A belt conveyor's two side rails are held apart by three of these, which also carry the sheet-metal bed that the loaded belt slides on; a robot has two conveyors, so 1,200 are needed a year. From the point midway between the rails at their mid-height, the rails' inner faces are 148 mm to each side, and an M5 screw comes through each of them 10 mm up and reaches 11 mm into the part. The bed's underside must lie 22.5 mm up; at the outer two places its ends turn down over the part's side and are held by M4 screws 100 mm to each side, level with the M5 screws. The returning belt runs 24 mm below, and one part may have to carry 200 N at its middle.

The bed must lie 12.5 mm above the end screws, so a 25 mm high bar with its threads in the middle puts it there without packers. I use 25 by 12 mm aluminium flat bar on edge, sawn to 296 mm. Its lower edge stays 21.5 mm above the returning belt.

With 200 N at the middle the moment is 200 x 296 / 4 = 14,800 N mm. On a section modulus of 1,250 mm³ that is 12 MPa, and the bar sags 0.1 mm, too little for the belt to notice.

Each end has an M5 thread 14 mm deep. Two M4 holes, 100 mm from the middle, are tapped right through the 12 mm side, so the bar can face either way. The middle bar doesn't use them, but one piece then serves all three places and the fitters have nothing to sort.

CAD program (build123d, mm):

```python
"""Tie bar. It runs from rail to rail along z, and y is up; the origin is the bar's own middle, 10 mm above the point midway between the rails at their mid-height."""

from collections import namedtuple
from build123d import *

SIDES = (-1, 1)
RIGHT = (1, 0, 0)
UNDER = (Align.CENTER, Align.CENTER, Align.MAX)
PITCH = {3: 0.5, 4: 0.7, 5: 0.8, 6: 1, 8: 1.25}
CLEAR = {3: 3.4, 4: 4.5, 5: 5.5, 6: 6.6, 8: 9}
SUNK_HEAD = 2.24  # ISO 10642 head, in thread diameters
BAR_R = 2
GRID = 20
ROLLER_D = 48
RAIL_IN = 148
BED_T = 1.5
BED_SCREW_X = 100
TIE_BAR = (12, ROLLER_D - GRID - 2 * BED_T)  # flat bar on edge: the bed lies level with the rollers' tops


def facing(at, way, x_dir=None):
    """A place whose z points that way."""
    return Location(Plane(origin=at, z_dir=way, x_dir=x_dir))


Holes = namedtuple("Holes", "kind d points way depth blind fine runout", defaults=(False, None, 3))


def drill(table):
    """Cuts those holes in the part being built; threads stand at their major diameter."""
    for kind, d, points, way, depth, blind, _, runout in table:
        with Locations(*[facing(p, way) * Rot(0, 0, 30) for p in points]):
            with Locations((0, 0, 0.5)):
                Cylinder((CLEAR[d] if kind == "sunk" else d) / 2, depth + 0.5, align=UNDER, mode=Mode.SUBTRACT)
            if kind == "sunk":
                with Locations((0, 0, 0.5)):
                    Cone(d / 2, SUNK_HEAD * d / 2 + 0.5, (SUNK_HEAD - 1) * d / 2 + 0.5, align=UNDER, mode=Mode.SUBTRACT)
            if blind:
                Cylinder((d - PITCH[d]) / 2, depth + runout * PITCH[d], align=UNDER, mode=Mode.SUBTRACT)


M5_DEPTH = 14


def end_taps(length):
    return [Holes("tap", 5, [(0, 0, s * length / 2)], (0, 0, s), M5_DEPTH) for s in SIDES]


TIE_HOLES = [*[h._replace(blind=True) for h in end_taps(2 * RAIL_IN)], Holes("tap", 4, [(TIE_BAR[0] / 2, 0, s * BED_SCREW_X) for s in SIDES], RIGHT, TIE_BAR[0])]

with BuildPart() as tie:
    with BuildSketch():
        RectangleRounded(*TIE_BAR, BAR_R)
    extrude(amount=RAIL_IN, both=True)
    drill(TIE_HOLES)

result = tie.part
```
